**Post for the breaker's interlock slider**

- The slider is a 2 mm steel plate that moves 70 mm up and down behind the fascia. Two posts, one above the other, guide it and stop it at both ends.
- Each post stands on a 5 mm steel plate with a tapped M6 hole. From that plate's front face, the slider's rear face is 62 mm away and the fascia 68 mm.
- The slider has a slot 8.5 mm wide, made for a post of Ø8.
- It must stay where it is put. A wave washer for M8 presses on its front and is held by a 6 mm retaining clip, 0.7 mm thick. The washer needs 0.85 mm of room.
- A hand moves the slider with about 10 N, and the posts take this at the stops.
- The post is fitted and removed from the front. Dry indoor air.
- Quantity: 600 a year.

The slider runs 62 mm in front of its plate, so the post is mainly a spacer. I turn it from hexagon bar, 13 mm across flats, in free-cutting steel, and zinc plate it. The hexagon is left as it is over the 62 mm. A spanner grips it anywhere, and its two ends serve as shoulders.

The front shoulder carries the slider, with more than 2 mm of overlap on each side of the slot. The rear one seats on the plate. At a stop, 10 N on a 63 mm lever is 0.63 N m. Over half the hexagon's width that adds only about 100 N to the thread.

The front journal is Ø8 and 5 mm long. It ends 1 mm short of the fascia. A groove of Ø6, 0.75 mm wide, places the clip 0.85 mm in front of the slider.

The M6 end is 6.5 mm long and passes right through the plate. A Ø4.6 relief at its root lets the shoulder seat fully.

The model, in FreeCAD:

```python
"""Long guide post. z is the depth behind the fascia's front face; the front face of the post's plate is at z = 70."""

import math
import FreeCAD as App
import Part
from FreeCAD import Vector

PLATE_T, PLATE_Y = 5, (70, 132, 158)  # the plate's thickness; its front face is the first depth, and the other two are not used here
POST_AF = 13
SHUTTER_Y = 8
CLIP_Y = 5.15
POST_GROOVES = [(6, CLIP_Y - 0.75, CLIP_Y), (4.6, PLATE_Y[0], PLATE_Y[0] + 1.5)]  # diameter, from, to


def rod(d, z0, z1):
    return Part.makeCylinder(d / 2, z1 - z0, Vector(0, 0, z0))


def hex_bar(flats, z0, z1):
    r = flats / 2 / math.cos(math.pi / 6)
    corners = [Vector(r * math.cos(i * math.pi / 3), r * math.sin(i * math.pi / 3), z0) for i in range(6)]
    section = Part.Face(Part.makePolygon(corners + corners[:1]))
    return section.extrude(Vector(0, 0, z1 - z0))


def rims(shape, *heights):
    """The round edge at each height on the z axis."""
    rounds = [e for e in shape.Edges if isinstance(e.Curve, Part.Circle)]
    return [e for e in rounds if any(abs(e.Curve.Center.z - z) < 1e-3 for z in heights)]


def groove(d, z0, z1):
    return rod(2 * d, z0, z1).cut(rod(d, z0, z1))


plate = PLATE_Y[0]

end = plate + PLATE_T + 1.5
post = rod(8, 3, SHUTTER_Y).multiFuse([hex_bar(POST_AF, SHUTTER_Y, plate), rod(6, plate, end)]).removeSplitter()
post = post.makeChamfer(0.6, rims(post, 3, end))
for cut in POST_GROOVES:
    post = post.cut(groove(*cut))

result = post
Part.show(result)
```
